A slit clamp grips the 3 mm rod of an electrode arm, and this screw closes it. The user sets it by finger at every aiming and may want to add a firm last turn with a tool.

Depths are from the clamp's top face, on the screw's axis:
- upper jaw to 3.7 mm, with a 2.7 mm clearance hole
- slit to 4.3 mm
- lower jaw tapped M2.5 × 0.45 from there to about 10.4 mm, open below

The top face ends 2.3 mm from the axis on one side. The hinge is 6.3 mm from the screw and 1.9 mm from the rod. The rod must not turn under 0.03 N m. Allow for 0.15 N m on the tool. Six a year, used near saline.

Most of the effort on a small screw goes into friction under its head, so this one bears on a collar only 4.5 mm across, which also just fits on the narrow top face. The 7 mm knurled knob stands 1 mm clear above it.

With 0.15 N m on the tool and a friction of 0.15, the screw pulls about 280 N. That is 280 / 3.4 = 82 MPa in the thread, modest for C360 brass. By finger, about 0.05 N m gives 94 N. The hinge multiplies this by 6.3 / 1.9, so the rod holds roughly 0.15 × 310 × 3 = 0.14 N m, less what bends the hinge.

The shank is 9 mm long and puts 4.7 mm of thread into the lower jaw, nearly two diameters, without coming out below. A slot 1 mm wide and deep across the head takes a screwdriver. Brass turns and knurls easily in one chucking; nickel keeps the saline off it.

The part in CadQuery (millimetres):

```python
"""Mount thumb screw. It bears on a narrow collar, and has a slot for a driver."""

import cadquery as cq

EDGE, KNURL_EDGE = 0.3, 0.4  # chamfers of shaft ends and knurls
JAW_SCREW_LONG, JAW_KNOB_D, JAW_COLLAR_D, JAW_COLLAR, DRIVER_SLOT = 9, 7, 4.5, 1, 1
THUMB_THREAD = 2.5
THUMB_HEAD = 4

long = JAW_SCREW_LONG + JAW_COLLAR
top = long + THUMB_HEAD

screw = (
    cq.Workplane("XZ")
    .polyline([
        (0, 0),
        (THUMB_THREAD / 2 - EDGE, 0),
        (THUMB_THREAD / 2, EDGE),
        (THUMB_THREAD / 2, JAW_SCREW_LONG),
        (JAW_COLLAR_D / 2, JAW_SCREW_LONG),
        (JAW_COLLAR_D / 2, long),
        (JAW_KNOB_D / 2 - KNURL_EDGE, long),
        (JAW_KNOB_D / 2, long + KNURL_EDGE),
        (JAW_KNOB_D / 2, top - KNURL_EDGE),
        (JAW_KNOB_D / 2 - KNURL_EDGE, top),
        (0, top),
    ])
    .close()
    .revolve(360, (0, 0), (0, 1))
)

# driver slot, right across the head
screw = screw.cut(
    cq.Workplane("XY", origin=(0, 0, top - DRIVER_SLOT))
    .rect(2 * JAW_KNOB_D, DRIVER_SLOT)
    .extrude(2 * DRIVER_SLOT)
)

result = screw
```
